- Closes the middle of a contactor's front, screens its contacts from the wire clamps and carries a clip-on block.
- Datum: centre of the housing's front face; x across, z up, mm.
- Housing: catch rails on the side walls from z ±6.2 outward, 39.5 apart at z ±8, rear edges 4.3 back, undercut 0.5. Notch at (0, 12), 5.25 wide, 1.7 high and deep.
- Four lanes, x ±5.25 and ±15.75, 8.1 wide at z ±15; live strips lie 10 back beyond z ±15.
- Moving carrier: four towers, x ±1.2 to ±9.3 and ±11.7 to ±20.3, z ±4.7, stroke 5.
- Terminal guards start at z ±16.1.
- Clip-on block: stems 13.8 across, lips 17.4 or more, gripped 5.7 forward.
- Marker tag: two 1.6 mm square pegs, x ±3.1, z -12.3.
- Must pull off by hand, 20 to 50 N, and fit one way up only.
- Arcs behind it; 40 °C. 300,000 yearly.

Because the cover must come off by hand, it is held by four spring arms with 45° barbs that let go when pulled. Each arm is 0.9 mm thick and bends 0.4 mm over about 5 mm: 1.5 x 0.9 x 0.4 / 5² = 2% strain. Unfilled PA6 takes that; the V0 grade is for the arcs. The pull-off force is to be tested.

It is injection moulded, with side slides for hooks and barbs. Four windows leave 0.35 mm round the carrier's towers. Eight skirts, 7.7 mm wide, run back into the lanes and stop just short of the strips, so they part the arc chambers from the clamps.

A 1.5 mm key above the centre enters the housing's notch and stops the cover from going on upside down. The lower hook is a block, cored from behind, with two 2 mm holes for the tag.

The part in CadQuery (millimetres):

```python
"""Front cover."""

from math import radians, tan
import cadquery as cq

DRAFT = 0.5
WALL = 1.5
PLAY = 0.2
BARB = 0.4
EDGE = 0.4
SLOPE = tan(radians(DRAFT))
SIDES = (1, -1)
HALF = 22.5
PITCH = 10.5
LANES = [PITCH * (k - 1.5) for k in range(4)]
STRIP_Y = 10
TOWER_H = 4.7
TOWERS = [(1.2, 9.3), (11.7, 20.3)]  # from x, to x
FIN_X = TOWERS[0][0]
LANE_END = 33
LIP_HALF = 4.2
CATCH_Y = 4.5
KEY = 1.5
GUIDE_PLAY = 0.35
KEY_Z = 12
FACE_HALF, PANEL_Y, PANEL_Z, APRON_Y, APRON_Z = 22.15, -2.7, 12.6, -0.9, 15.9
POCKET, POCKET_Y, CATCH_POCKET = (15.6, 19.7, 6.6, 10.6), -0.7, (-3.3, 3.3, 6.2, PANEL_Z)
FIELD, FIELD_DEEP, TOOTH_Z = (14.9, 21, -11.6, 11.6), 0.1, 8.2
HOOK_X, HOOK_STEM, HOOK_OUT, HOOK_Y, HOOK_BACK, HOOK_Z, SHELF_Z, RAMP_Z = 4.7, 6.9, 8.7, -7.8, -5.7, 5.2, 6.6, 14
BLOCK_Y = -7.2
MARKER_X = 11
MARKER_Z = -12.3
SLIT = 1.8
COVER_ARM = (6.3, 10.3)
COVER_ARM_T = 0.9
PEG_X = 3.1
PEG_D = 2
SKIRT_T = 1.3


def block(x0, x1, z0, z1, y0, y1):
    return cq.Workplane("XY", origin=(x0, y0, z0)).box(x1 - x0, y1 - y0, z1 - z0, centered=False)


def front_plane(y):
    """A workplane at y that looks out of the front, with x and z as its axes."""
    return cq.Workplane("XZ", origin=(0, y, 0))


def mirrored(half):
    return half + [(-x, z) for x, z in reversed(half)]


def rail_x(z):
    """The face of the catch rail on the housing's side wall, at height z."""
    return LANES[3] + LIP_HALF - (LANE_END - abs(z)) * SLOPE


def snap_arms(z0, z1, thick, slope=0):
    """Two arms whose barbs catch behind the rails of the housing's side walls; sloped ones let go when pulled"""
    rail = rail_x((z0 + z1) / 2)
    x, crest = rail - PLAY / 2, CATCH_Y + slope * (BARB + PLAY / 2)
    arm = [(x - thick, 0), (x, 0), (x, CATCH_Y), (rail + BARB, crest), (rail + BARB, crest + 0.3),
           (x - 0.1, crest + WALL), (x - thick + 0.1, crest + WALL)]
    right = cq.Workplane("XY", origin=(0, 0, z0)).polyline(arm).close().extrude(z1 - z0)
    return right.union(right.mirror("YZ"))


end = APRON_Z - PLAY

# panel and apron
panel = cq.Sketch().rect(2 * FACE_HALF, 2 * PANEL_Z).vertices().fillet(0.6)
part = front_plane(0).placeSketch(panel).extrude(-PANEL_Y, taper=DRAFT)
part = part.faces("<Y").edges().fillet(EDGE)
part = part.union(front_plane(0).rect(2 * FACE_HALF, 2 * APRON_Z).extrude(-APRON_Y, taper=DRAFT))

# ramps and hooks for an add-on block
for half, top in ((HOOK_X, end), (PANEL_Z, RAMP_Z)):
    ramp = [(PANEL_Y, PANEL_Z - 1), (PANEL_Y, PANEL_Z), (APRON_Y, top), (APRON_Y, PANEL_Z - 1)]
    part = part.union(cq.Workplane("YZ").polyline(ramp).close().extrude(half, both=True))
hook = (
    cq.Workplane("XY", origin=(0, 0, HOOK_Z))
    .polyline([(HOOK_X, APRON_Y), (HOOK_X, HOOK_Y), (HOOK_OUT, HOOK_Y),
               (HOOK_OUT, HOOK_BACK), (HOOK_STEM, HOOK_BACK), (HOOK_STEM, APRON_Y)])
    .close()
    .extrude(end - HOOK_Z)
    .faces("<Y").edges("|Z").fillet(EDGE)
    .union(block(HOOK_STEM, HOOK_OUT, HOOK_Z, SHELF_Z, HOOK_BACK, PANEL_Y))
)
part = part.union(hook).union(hook.mirror("YZ"))
part = part.cut(
    cq.Workplane("YZ")
    .polyline([(HOOK_Y, end - 0.8), (HOOK_Y + 0.6, end - 0.3), (PANEL_Y, end), (HOOK_Y, end)])
    .close()
    .extrude(HALF, both=True)
)

# marker block and its stem
shelf = [(HOOK_OUT, -HOOK_Z), (HOOK_OUT, -SHELF_Z)]
stem = (
    front_plane(APRON_Y)
    .polyline(mirrored(shelf + [(HOOK_STEM, -SHELF_Z), (HOOK_STEM, -end)]))
    .close()
    .extrude(APRON_Y - HOOK_BACK)
    .faces(">Z").edges("|Y").fillet(EDGE)
)
marker = (
    front_plane(HOOK_BACK)
    .polyline(mirrored(shelf + [(MARKER_X - PLAY, -SHELF_Z), (MARKER_X - PLAY, -end)]))
    .close()
    .extrude(HOOK_BACK - BLOCK_Y)
    .faces("<X or >X").edges(">Z").fillet(0.8)
    .faces(">Z").edges("|Y").fillet(EDGE)
    .faces("<Z").edges("|Y").fillet(0.6)
)
part = part.union(stem).union(marker)

# tower windows
for x0, x1 in TOWERS:
    part = part.cut(
        front_plane(0)
        .pushPoints([(s * (x0 + x1) / 2, 0) for s in SIDES])
        .rect(x1 - x0 + 2 * GUIDE_PLAY, 2 * (TOWER_H + GUIDE_PLAY))
        .extrude(-PANEL_Y)
    )

# pockets, catch tooth and field
x0, x1, z0, z1 = POCKET
part = part.cut(
    front_plane(POCKET_Y)
    .pushPoints([(s * (x0 + x1) / 2, t * (z0 + z1) / 2) for s, t in ((1, 1), (1, -1), (-1, -1))])
    .rect(x1 - x0, z1 - z0)
    .extrude(POCKET_Y - PANEL_Y)
)
part = part.cut(block(*CATCH_POCKET, PANEL_Y, POCKET_Y))
part = part.union(
    cq.Workplane("YZ")
    .polyline([(PANEL_Y, CATCH_POCKET[2]), (POCKET_Y, CATCH_POCKET[2]), (POCKET_Y, TOOTH_Z)])
    .close()
    .extrude(CATCH_POCKET[1], both=True)
)
part = part.cut(block(*FIELD, PANEL_Y, PANEL_Y + FIELD_DEEP))

# it fits one way up only
part = part.union(block(-FIN_X, FIN_X, KEY_Z - KEY / 2, KEY_Z + KEY / 2, 0, KEY))

# coring, holes for the tag, and walls between arc chambers and clamps
x0, x1, z0, z1 = SLIT / 2, HOOK_STEM - WALL, WALL - end, -SHELF_Z
part = part.cut(
    front_plane(0)
    .pushPoints([(s * (x0 + x1) / 2, (z0 + z1) / 2) for s in SIDES])
    .rect(x1 - x0, z1 - z0)
    .extrude(-(HOOK_BACK + EDGE), taper=DRAFT)
)
part = part.cut(
    front_plane(HOOK_BACK + EDGE)
    .pushPoints([(s * PEG_X, MARKER_Z) for s in SIDES])
    .circle(PEG_D / 2)
    .extrude(HOOK_BACK + EDGE - BLOCK_Y)
)
arms = snap_arms(*COVER_ARM, COVER_ARM_T, slope=1)
part = part.union(arms).union(arms.mirror("XY"))
part = part.union(
    cq.Workplane("ZX")
    .pushPoints([(s * (end - SKIRT_T / 2), x) for s in SIDES for x in LANES])
    .rect(SKIRT_T, 2 * (LIP_HALF - GUIDE_PLAY))
    .extrude(STRIP_Y - PLAY / 2, taper=DRAFT)
)

result = part
```
